Please design the upper front skin of a 5.3 kg underwater drone. It floods, traps the parts below it, and has a lifting grip on each flank; one grip may carry everything.

Datum: x to starboard, y forward, z up from the seam. Room: y 103 to 430, x ±170, z up to 60.

- Lower shell: meets at z 0, with a rebate 1.2 to 2.7 under the skin, 2 deep. Tapping screws of 2.9 come from below at (±78, 116), (±70, 296), (±77, 372), joints at z 22, 20, 12, tips 12.5 higher; and at (±139, 295), joint z 0, tip 6 higher.
- Tail's deck panel: 121 wide, rounded about y 270, rests on this part.
- Thruster tunnels: 64 across, along y at x ±122, z 0; hold at y 121 and 184. Their forward ends open through the skin, at y 237 on the axis, cut 26° off square with the long side inboard.
- Camera: 50 across, on x 0; 45 groove at y 378.5.
- Lamps: 34 across, fronts at (±56, 409), toed out 15°; 29 grooves 31.5 behind.

Seawater and sun. 2,000 a year.

The skin has to drain, clamp and be lifted, but never holds pressure. At 2,000 a year it can be one PC-ABS moulding with a 2.5 mm wall, drawn straight up from the seam. The grade must be UV-stabilised, since plain PC-ABS grows brittle in the sun and the grips carry the whole drone.

Tunnels, camera and lamps are held by ribs that reach down to the seam. Ribs of 1.5 mm cradle the tunnels, and 2 mm ribs enter the grooves of camera and lamps, so these cannot slide forward.

The screw bosses are 6 mm across and stand 1.2 mm past their joints, to centre themselves in the lower shell. Each pilot is 2.4 mm at the screw's tip and relieved to 3.1 mm lower down, so a 16 mm screw cuts only 8 mm of thread.

A tongue 1 mm thick and 1.8 mm high sits in the rebate and keeps the long edges in line. Six tabs, 2 mm thick, carry the deck panel. The handles are hollow, up to 17 mm high, and blend into the hull with 3 mm fillets where lifting bends them. Ninety-two holes of 3 mm let the trapped air out.

The part in CadQuery (millimetres):

```python
"""Upper shell."""

import math
import cadquery as cq

WALL, LEAN, DRAFT, FIT = 2.5, 0.05, 0.6, 0.2  # lean: the skin's slope at the seam; draft in degrees; play between mouldings
SEAM_Y = 103  # where the black tail meets the orange shells
HALF_WIDTH = [(60, 162), (105, 164), (140, 166), (230, 166), (440, 166)]  # (y, x)
SPINE = [(-40, 45), (70, 44), (110, 45), (150, 49), (200, 50), (280, 51), (350, 47), (440, 46)]  # (y, z) on the centre line
HAUNCH = [(-40, 49), (90, 50), (150, 54), (210, 51), (280, 52), (350, 46), (440, 41)]  # (y, z) over the tunnels
HAUNCH_X, SHOULDER, SIDE_FULL = (40, 125), 43, 2
EGG_Y, NOSE_Y, NOSE_FULL, NOSE_ROUND, NOSE_BLUNT = 181, 427, 2.05, 95, 3.2
TAIL_Y, TAIL_RUN, TAIL_FULL = -27, 106, 2.2
INLET = [(200, 213), (160, 219), (120, 234), (94, 250), (85, 262), (95, 298), (101, 340), (106, 380), (130, 430)]  # plan of the waist
INLET_ROUND = [(180, 14), (240, 14), (270, 33), (320, 56), (370, 39), (440, 20)]  # (y, blend into the deck)
INLET_TUMBLE = [(180, 0), (240, 0), (280, 4), (330, 13), (380, 13), (440, 4)]  # (y, how far the waist falls in at the deck)
HANDLE = [(161, 204, 146, 204, 10), (164, 226, 151, 226, 10), (160, 266, 143, 258, 12), (150, 308, 127, 285, 14), (131, 345, 109, 303, 16),
          (103, 373, 92, 316, 17), (70, 382, 66, 322, 17)]  # outer x, y, inner x, y, height
HANDLE_BLEND = 3  # where a handle grows out of the hull
HULL_STATIONS = [(95, 0), (NOSE_Y - 2, 0)]  # (y on the centre line, how far the section sweeps aft at the rim)
UNDER, FAR = 2, 80  # lofts run a little past the seam and are trimmed there; far: clear of the skin
PANEL_HALF, PANEL_CORNER, PANEL_TABS_Y = 60.5, 20, (138, 180, 250)
VENT_D = 3
DECK_VENTS = [(68.5, 154, 197, 5), (76.5, 146, 209, 7), (84.5, 149, 210, 7), (92.5, 150, 210, 7)]  # x, first y, last y, count
NOSE_VENTS_Y, NOSE_VENTS = 301, [(78.5, 43, 19), (86, 30, 14), (94.5, 12, 7)]  # radius, degrees to each side, count
TONGUE = (1.35, 2.35, -1.8)
HULL_LIPS = [((164, 107), (165, 208)), ((85, 266), (93, 308)), ((92, 382), (76, 401))]  # where it starts and ends: flank, waist, nose
BOSS_D = 6
PILOT_D = 2.4
WELL_FLOOR = 3.5
SPIGOT = 1.2
LONG_SCREW, SHORT_SCREW, THREAD_GRIP, RELIEF_D = 16, 9.5, 8, 3.1  # a pilot has its size at the screw's tip, and is relieved ahead of the length that grips
RIB, KEY_W = 1.5, 3
SHELL_SCREWS = [(78, 116, 22, LONG_SCREW), (70, 296, 20, LONG_SCREW), (139, 295, 0, SHORT_SCREW), (77, 372, 12, LONG_SCREW)]  # to starboard
VANE_H = 5
FRONT_Y = 270
TUNNEL_X, TUNNEL_R, INLET_Y, INLET_SLANT = 122, 29.5, 237, 26
DUCT_Y, DRIVE_DUCT = 125, dict(bore=29, outside=31.7, skirt=50, flange=None)
DUCT_END = DUCT_Y + VANE_H + DRIVE_DUCT["skirt"]
LINER_RIBS_Y = (DUCT_Y - 4.2, DUCT_END + 4.2)
CAMERA = dict(d=50, bore=36, glass=(44, 5), thread=46, length=46, back=9, ring=39, offset=0)
LAMP = dict(d=34, bore=22, glass=(28, 4), thread=30, length=36, back=24, ring=24, offset=-6)
CAMERA_FRONT = 421
LAMP_AT = (56, 409)
LAMP_TOE = 15
BEZEL_LIP = 2
NECK = 5
POD_GROOVE = (9, 12, 2.5)


def polar(radius, angle):
    return radius * math.cos(math.radians(angle)), radius * math.sin(math.radians(angle))


def pairwise(rows):
    """Each row with the next."""
    rows = list(rows)
    return list(zip(rows, rows[1:]))


def running(sizes):
    """The sum so far, from 0."""
    sums = [0]
    for size in sizes:
        sums.append(sums[-1] + size)
    return sums


def rounded(rows, times=6):
    """A fair curve laid into a polygon of rows, as many rows."""
    for _ in range(times):
        rows = [rows[0], *(tuple(p + (q - p) * t for p, q in zip(a, b)) for a, b in pairwise(rows) for t in (0.25, 0.75)), rows[-1]]
    return rows


def between(places, rows, at):
    k, end = 1, len(places) - 1
    while k < end:
        middle = (k + end) // 2
        if places[middle] > at:
            end = middle
        else:
            k = middle + 1
    t = (at - places[k - 1]) / (places[k] - places[k - 1])
    return [p + (q - p) * t for p, q in zip(rows[k - 1], rows[k])]


def profile(table):
    """A size that changes smoothly along the hull."""
    rows = rounded(table)
    places = [r[0] for r in rows]
    return lambda at: between(places, rows, at)[1]


def flank(points):
    """How far a place lies to the left of a fair curve in plan."""
    (x0, y0), (x1, y1) = points[0], points[-1]
    c, s = (v / math.dist(points[0], points[-1]) for v in (x1 - x0, y1 - y0))
    line = profile([(x * c + y * s, y * c - x * s) for x, y in points])

    def distance(x, y):
        u = x * c + y * s
        return (y * c - x * s - line(u)) / math.hypot(1, (line(u + 8) - line(u - 8)) / 16)
    return distance


def filleted(a, b, size):
    """Two forms joined with a blend."""
    return min(a, b) - max(size - abs(a - b), 0) ** 3 / (6 * size * size)


def eased(a, b, size):
    """One form trimmed by another, the edge rounded."""
    return -filleted(-a, -b, size)


def fade(v, a, b):
    t = min(max((v - a) / (b - a), 0), 1)
    return t * t * (3 - 2 * t)


half_width, spine, haunch, inlet_round, inlet_tumble = map(profile, (HALF_WIDTH, SPINE, HAUNCH, INLET_ROUND, INLET_TUMBLE))
inlet = flank(INLET)


def egg_form(x, y, z):
    """The one smooth body from which hull and tail are both carved."""
    ahead, wide = max(y - EGG_Y, 0) / (NOSE_Y - EGG_Y), half_width(y)
    nose = fade(ahead, 0.2, 1)
    plan = ((x / wide) ** NOSE_FULL + ahead ** NOSE_FULL) ** (1 / NOSE_FULL)
    side = max(1 - (1 - plan - LEAN * z / wide) / ((1 - nose) * SHOULDER / wide + nose * NOSE_ROUND / (NOSE_Y - EGG_Y)), 0)
    aft = max(1 - (y - TAIL_Y - LEAN * z) / TAIL_RUN, 0)
    high = spine(y) + (haunch(y) - spine(y)) * fade(x, *HAUNCH_X)
    full = SIDE_FULL + (NOSE_BLUNT - SIDE_FULL) * nose
    return ((side ** full + aft ** TAIL_FULL + abs(z / high) ** full) ** (1 / full) - 1) * SHOULDER


def hull_form(x, y, z):
    waist = LEAN * z + inlet_tumble(y) * (z / SHOULDER) ** 2 - inlet(abs(x), y)
    return eased(egg_form(abs(x), y, z), waist, inlet_round(y))


def shell_form(x, y, z):
    """The hull, and the crest of its handles."""
    return hull_form(x, y, z) if hull_form(x, y, 0) < 0 else z - HANDLE[2][4]


def reach(form, path):
    """How far the skin lies along a path that starts inside it."""
    near, far = 0, 0
    while (depth := form(*path(far))) < 0:
        near, far = far, far + max(-depth, 1)
    for _ in range(14):
        middle = (near + far) / 2
        near, far = (middle, far) if form(*path(middle)) < 0 else (near, middle)
    return far


def deck(x, y, form=hull_form):
    """The height of the skin over the seam."""
    return reach(form, lambda z: (x, y, z))


def spaced(run, values, count):
    return [between(run, [(v,) for v in values], run[-1] * k / (count - 1))[0] for k in range(count)]


def turn(a, b):
    """The angle between two directions, in degrees."""
    return math.degrees(a.getAngle(b))


def arch(form, line, count, fine, sweep):
    """Points on the skin over a line in plan, closer together where it bends; sweep is 90 degrees for half an arch or 180."""
    wide, high = reach(form, lambda s: (*line(s), 0)), deck(*line(0), form) + UNDER

    def hit(angle):
        u, v = wide * math.cos(angle), high * math.sin(angle)
        ray = lambda s: (*line(s * u / math.hypot(u, v)), s * v / math.hypot(u, v) - UNDER)
        return cq.Vector(*ray(reach(form, ray)))
    angles = [math.radians(sweep) * k / fine for k in range(fine + 1)]
    steps = [b - a for a, b in pairwise(map(hit, angles))]
    bends = [0, *(turn(a, b) for a, b in pairwise(steps)), 0]
    length = sum(s.Length for s in steps)
    weights = [s.Length / length + (a + b) / 2 / sweep * 0.6 for s, (a, b) in zip(steps, pairwise(bends))]
    for _ in range(fine // 8):
        weights = [(a + 2 * b + c) / 4 for a, b, c in zip([weights[0], *weights], weights, [*weights[1:], weights[-1]])]
    return [hit(a) for a in spaced(running(weights), angles, count)]


def sections(form, line_at, rows, count, sweep):
    """Arches along a body, closer together where its shape changes fast."""
    stations = [k / 160 for k in range(161)]
    rough = [arch(form, line_at(t), 7, 16, sweep) for t in stations]
    moves = [[q - p for p, q in zip(a, b)] for a, b in pairwise(rough)]
    bends = [0, *(max(turn(p, q) for p, q in zip(a[:3], b[:3])) for a, b in pairwise(moves)), 0]
    weights = [max(m.Length for m in move) + (a + b) / 5 for move, (a, b) in zip(moves, pairwise(bends))]
    for _ in range(4):
        weights = [(a + 2 * b + c) / 4 for a, b, c in zip([weights[0], *weights], weights, [*weights[1:], weights[-1]])]
    return [arch(form, line_at(t), count, 80, sweep) for t in spaced(running(weights), stations, rows)]


def mirrored(points):
    return [cq.Vector(-p.x, p.y, p.z) for p in reversed(points)]


def across(form, stations, rows, count):
    """Sections from side to side of a body that is the same to port and starboard."""
    table = rounded(stations)
    places = [r[0] for r in table]

    def line_at(t):
        y, bow = between(places, table, places[0] + (places[-1] - places[0]) * math.sin(t * math.pi / 2) ** 2)
        return lambda s: (s, y - bow * (s / HALF_WIDTH[0][1]) ** 2)
    return [half + mirrored(half[:-1]) for half in sections(form, line_at, rows, count, 90)]


def handle_sections():
    rows = rounded(HANDLE)
    run = running(math.dist(a[:2], b[:2]) for a, b in pairwise(rows))
    grid = []
    for k in range(16):
        x0, y0, x1, y1, high = between(run, rows, run[-1] * k / 15)
        outer, inner = cq.Vector(x0, y0, 0), cq.Vector(x1, y1, 0)
        turns = [math.pi * j / 12 for j in range(13)]
        lean = 3 * LEAN
        grid.append([(outer + inner) * 0.5 + (outer - inner) * (0.5 * math.cos(a) * (1 - lean * math.sin(a)) * (1 + lean / 5))
                     + cq.Vector(0, 0, (high + 1) * math.sin(a) - 1) for a in turns])
    return grid


hull_skin = across(hull_form, HULL_STATIONS, 56, 20)
handle_skin = handle_sections()


def lofted(grid, inset):
    """The solid over the seam through a skin's sections, moved in by inset."""
    last, top = len(grid) - 1, len(grid[0]) - 1
    wires = []
    for i, row in enumerate(grid):
        normals = []
        for j in range(top + 1):
            along = grid[min(i + 1, last)][j] - grid[max(i - 1, 0)][j]
            if 0 < j < top:
                over = (row[j + 1] - row[j]).normalized() + (row[j] - row[j - 1]).normalized()
            else:
                over = row[min(j + 1, top)] - row[max(j - 1, 0)]
            normals.append(along.cross(over).normalized())
        shifts = [n * math.copysign(inset, -normals[top // 2].z) for n in normals]
        if i in (0, last):
            square = (row[-1] - row[0]).cross(cq.Vector(0, 0, 1)).normalized()
            shifts = [s + square * (shifts[top // 2] - s).dot(square) for s in shifts]
        points = [p + s for p, s in zip(row, shifts)]
        wires.append(cq.Wire.assembleEdges([cq.Edge.makeSpline(points, parameters=list(range(top + 1))), cq.Edge.makeLine(points[-1], points[0])]))
    parts = cq.Solid.makeLoft(wires).split(cq.Face.makePlane(dir=(0, 0, 1))).Solids()
    return max(parts, key=lambda part: part.Center().z)


def drawn(height, angle=DRAFT):
    """What a wall moves by over this height, at a draft angle."""
    return abs(height) * math.tan(math.radians(angle))


def post(x, y, z0, z1, d):
    """A drafted round column, d across at z0; it widens toward z1."""
    return cq.Workplane(obj=cq.Solid.makeCone(d / 2, d / 2 + drawn(z1 - z0), z1 - z0, cq.Vector(x, y, z0), cq.Vector(0, 0, 1)))


def rib(length, width, z0, z1=FAR):
    """A drafted rib, this size at z0 and thicker toward z1."""
    grow = 2 * drawn(z1 - z0)
    return (
        cq.Workplane("XY", origin=(0, 0, z0))
        .rect(length, width)
        .workplane(offset=z1 - z0)
        .rect(length + grow, width + grow)
        .loft(ruled=True)
    )


def slab(y0=-FAR, y1=NOSE_Y + FAR, z0=-FAR, z1=2 * FAR, x0=-200, x1=200):
    return cq.Workplane("XY").box(x1 - x0, y1 - y0, z1 - z0, centered=False).translate((x0, y0, z0))


def rod(radius, y, length, x=0):
    """A cylinder in the seam plane that runs forward from y."""
    return cq.Workplane(cq.Plane(origin=(x, y, 0), xDir=(0, 0, -1), normal=(0, 1, 0))).circle(radius).extrude(length)


def arc_of(y, radius, middle, half, count):
    return [(x, y + ahead) for x, ahead in (polar(radius, middle - half + 2 * half * k / (count - 1)) for k in range(count))]


def hull_body(inset):
    """The hull with its starboard handle."""
    body = cq.Workplane(obj=lofted(hull_skin, inset)).union(cq.Workplane(obj=lofted(handle_skin, inset)))
    if not inset:
        body = (
            body.edges()
            .filter(lambda edge: edge.positionAt(0.5).z > 1 and abs(edge.positionAt(0.5).x) > PANEL_HALF)
            .fillet(HANDLE_BLEND)
        )
    return body


def panel_room(grow):
    """All that belongs to the black tail, with its panel that runs forward round the front grille."""
    base = cq.Workplane("XY", origin=(0, 0, -FAR / 2))
    width = 2 * (PANEL_HALF + grow)
    panel = base.moveTo(0, FRONT_Y / 2).slot2D(FRONT_Y + width, width, 90).extrude(2 * FAR)
    return (
        base.moveTo(0, SEAM_Y + grow - 100).rect(400, 200).extrude(2 * FAR)
        .union(panel)
        .edges("|Z")
        .filter(lambda edge: abs(edge.Center().x) < 100 and abs(edge.Center().y - SEAM_Y) < 1)
        .fillet(PANEL_CORNER - grow)
    )


def pod_place(part, optic, side=0):
    """Puts a part where the camera (side 0) or a lamp lies: its Y looks ahead, from the back face."""
    x, y = (side * LAMP_AT[0], LAMP_AT[1]) if side else (0, CAMERA_FRONT)
    return (
        part.translate((0, -optic["length"] - optic["glass"][1] - BEZEL_LIP, 0))
        .rotate((0, 0, 0), (0, 0, 1), -side * LAMP_TOE)
        .translate((x, y, 0))
    )


OPTICS = [(CAMERA, 0), (LAMP, 1)]


def tunnel_mouth():
    """The opening for the liner in the hull."""
    slant = cq.Plane(origin=(TUNNEL_X, INLET_Y + 5.5, 0), normal=(*polar(-1, 90 - INLET_SLANT - 5), 0))
    return rod(TUNNEL_R + WALL + FIT, DUCT_END + 20, 70, TUNNEL_X).intersect(cq.Workplane(slant).rect(2 * FAR, 2 * FAR).extrude(FAR))


def nose_mouths():
    return [pod_place(rod(optic["d"] / 2 + FIT, optic["length"] - 6, 26), optic, side) for optic, side in OPTICS]


def cradles():
    """Ribs that hold the liners, the camera and the lamps between the shells."""
    ribs = []
    for y in LINER_RIBS_Y:
        ribs.append(
            rib(84, RIB, 0).translate((TUNNEL_X + 7, y, 0))
            .cut(rod(TUNNEL_R + WALL + FIT / 2, y - 10, 20, TUNNEL_X))
            .cut(slab(z1=KEY_W / 2 + FIT, x1=TUNNEL_X))
        )
    for optic, side in OPTICS:
        (start, end, depth), d = POD_GROOVE, optic["d"]
        cradle = (
            rib(d + 1, RIB + 0.5, 0).translate((0, (start + end) / 2, 0))
            .cut(rod(d / 2 - depth + FIT / 2, 0, 20))
            .union(rib(d + 1, RIB, 0).translate((0, NECK - RIB, 0)))
            .cut(rib(d - 2 * NECK + FIT, 6, d / 2 - 2, -1).translate((0, NECK - RIB - 1, 0)))
            .cut(rod(d / 2 + FIT, -1, 8).intersect(slab(z0=d / 2 - 8, x0=NECK - d / 2, x1=d / 2 - NECK)))
        )
        ribs.append(pod_place(cradle, optic, side))
    return ribs


def bosses(screws):
    return [post(x, y, z - SPIGOT, FAR, BOSS_D) for x, y, z, _ in screws]


def pilot(mouth, tip, floor):
    """A drafted hole for a tapping screw that comes from below, with a lead-in; the heights of its mouth, the screw's tip and its floor."""
    start = max(tip - THREAD_GRIP, mouth + 0.3)
    points = [(0, mouth - 1), (RELIEF_D / 2 + drawn(start - mouth + 1), mouth - 1), (RELIEF_D / 2, start), (PILOT_D / 2 + drawn(tip - start - 0.3), start + 0.3),
              (PILOT_D / 2 - drawn(floor - tip), floor), (0, floor)]
    return cq.Workplane("XZ").polyline(points).close().revolve(360, (0, 0, 0), (0, 1, 0))


def pilots(screws, form):
    holes = []
    for x, y, z, length in screws:
        floor = min(deck(x + dx, y + dy, form) for dx in (-1, 1) for dy in (-1, 1)) - WALL
        holes.append(pilot(z - SPIGOT, z - WELL_FLOOR + length, floor).translate((x, y, 0)))
    return holes


def hull_lips(runs, size):
    """Tongues that follow the hull's seam to starboard."""
    seam = cq.Workplane(obj=lofted(hull_skin, 0).clean()).faces("<Z").val().outerWire()
    outer, inner, high = size
    count = round(seam.Length() / 4)
    rim, root, strips = seam.positions([k / count for k in range(count)]), -math.copysign(0.5, high), []
    for ends in runs:
        first, last = (min(range(count), key=lambda k: (rim[k] - cq.Vector(*end, 0)).Length) for end in ends)
        first, last = (first, last) if (last - first) % count < count / 2 else (last, first)
        wires = []
        for k in range(first, first + (last - first) % count + 1):
            point, inward = rim[k % count], (rim[(k + 1) % count] - rim[(k - 1) % count]).normalized().cross(cq.Vector(0, 0, 1))
            inward = inward if hull_form(*(point + inward * outer).toTuple()) < 0 else inward * -1
            corners = ((outer, root), (inner, root), (inner - drawn(high, 2), high), (outer + drawn(high, 2), high))
            wires.append(cq.Wire.makePolygon([point + inward * depth + cq.Vector(0, 0, z) for depth, z in corners], close=True))
        strips.append(cq.Workplane(obj=cq.Solid.makeLoft(wires)))
    return strips


def past_seam(features):
    """What stands out of a shell beyond the seam."""
    return [feature.intersect(slab(z1=0)) for feature in features if feature.val().BoundingBox().zmin < -0.1]


def panel_tabs():
    """The dark panel lies on these."""
    tabs, x = [], PANEL_HALF
    for y in PANEL_TABS_Y:
        under = min(deck(x + dx, y + dy) for dx in (-5, 5) for dy in (-6, 6)) - WALL - 0.1
        tabs.append(slab(y - 6, y + 6, under - 2, under, x - 4, x + 4).union(slab(y - 6, y + 6, under, under + 1.8, x + FIT / 2, x + 4)))
    return tabs


def deck_vents():
    vents = [(x, y0 + (y1 - y0) * k / (count - 1)) for x, y0, y1, count in DECK_VENTS for k in range(count)]
    vents += [place for radius, half, count in NOSE_VENTS for place in arc_of(NOSE_VENTS_Y, radius, 90, half, count)]
    return cq.Compound.makeCompound([cq.Solid.makeCylinder(VENT_D / 2, 12, cq.Vector(x, y, deck(x, y) - WALL - 2)) for x, y in vents])


def make_upper_shell():
    """The shell is built as its half toward +X, and mirrored."""
    posts = bosses(SHELL_SCREWS)
    room = hull_body(WALL).intersect(slab(x0=0))
    for feature in posts + cradles():
        room = room.cut(feature)

    half = hull_body(0).intersect(slab(x0=0)).cut(room).cut(panel_room(FIT / 2))
    for feature in past_seam(posts) + hull_lips(HULL_LIPS, TONGUE) + panel_tabs():
        half = half.union(feature)
    for opening in [tunnel_mouth()] + nose_mouths() + pilots(SHELL_SCREWS, shell_form):
        half = half.cut(opening)
    half = half.cut(deck_vents())
    return half.union(half.mirror("YZ"), glue=True)


result = make_upper_shell()
```
